A mower's track runs on wheels that sit in pairs on small rockers. Each wheel turns on two sealed ball bearings, clamped on an M20 bolt between two rocker plates, and this part fills the 14.5 mm between a bearing's outer face and the plate. The bearing's inner ring is 20 mm in the bore and 28.6 mm outside; its outer ring, which turns, begins at 29.2 mm. The part also ends the rocker's swing: at 3 degrees the edge of a 6 mm frame plate, which will be cut to suit, lands on its outside with up to 0.9 kN. It lives in mud and water, and 1,600 are needed a year.

A plain ring does it: 14.5 mm long, turned from free-cutting steel bar and zinc-plated. At 1,600 a year a piece that is drilled, faced and parted off in one grip suits the lathe well.

The outside is 28 mm. That covers nearly the whole inner ring, so the bolt's clamping is spread widely, yet on centre it stays 0.6 mm inside the turning outer ring, and still 0.35 mm when the loose bore lets it sit 0.25 mm to one side. Above 28.7 mm it could reach over that ring. The same surface makes a solid stop for the frame plate, and since the ring is clamped and doesn't turn, the plate's edge meets a still part.

The bore is 20.5 mm, loose on the M20 bolt so that it slides on during assembly; the clamping holds it, not the fit. Both outer corners have a 0.5 mm chamfer, which removes the burr that would otherwise hold it off the bearing's face. Both ends of the bore have a 0.3 mm chamfer, because drilling and parting off leave a burr there too, which on a sharp edge would hold the ring off the rocker plate, whose hole is only 20.3 mm. The far one is cut from inside the bore before parting off, so one grip is still enough.

The model, in CadQuery:

```python
"""Rocker spacer."""

import cadquery as cq

LINK = 6
CLEAR = {3: 3.4, 4: 4.5, 5: 5.5, 6: 6.6, 8: 9, 10: 11, 12: 13, 16: 17, 20: 20.5}
HUB_W = 44
SPACER_D = 28
BEAM_GAP = 60
BEAM_HALF = BEAM_GAP / 2 + LINK
ROCKER_HALF = BEAM_HALF + 0.5


def lathed(profile):
    """A round piece about z from its half section (r, z)."""
    return cq.Workplane("XZ").polyline(profile).close().revolve(360, (0, 0), (0, 1))


def ring_profile(bore, d, length, lead=0):
    """Half section of a chamfered ring; lead chamfers its bore too."""
    outside = [(bore / 2 + lead, 0), (d / 2 - 0.5, 0), (d / 2, 0.5), (d / 2, length - 0.5), (d / 2 - 0.5, length), (bore / 2 + lead, length)]
    return [(bore / 2, lead), *outside, (bore / 2, length - lead)] if lead else outside


ROCKER_SPACER = ring_profile(CLEAR[20], SPACER_D, ROCKER_HALF - HUB_W / 2, 0.3)

result = lathed(ROCKER_SPACER)
```
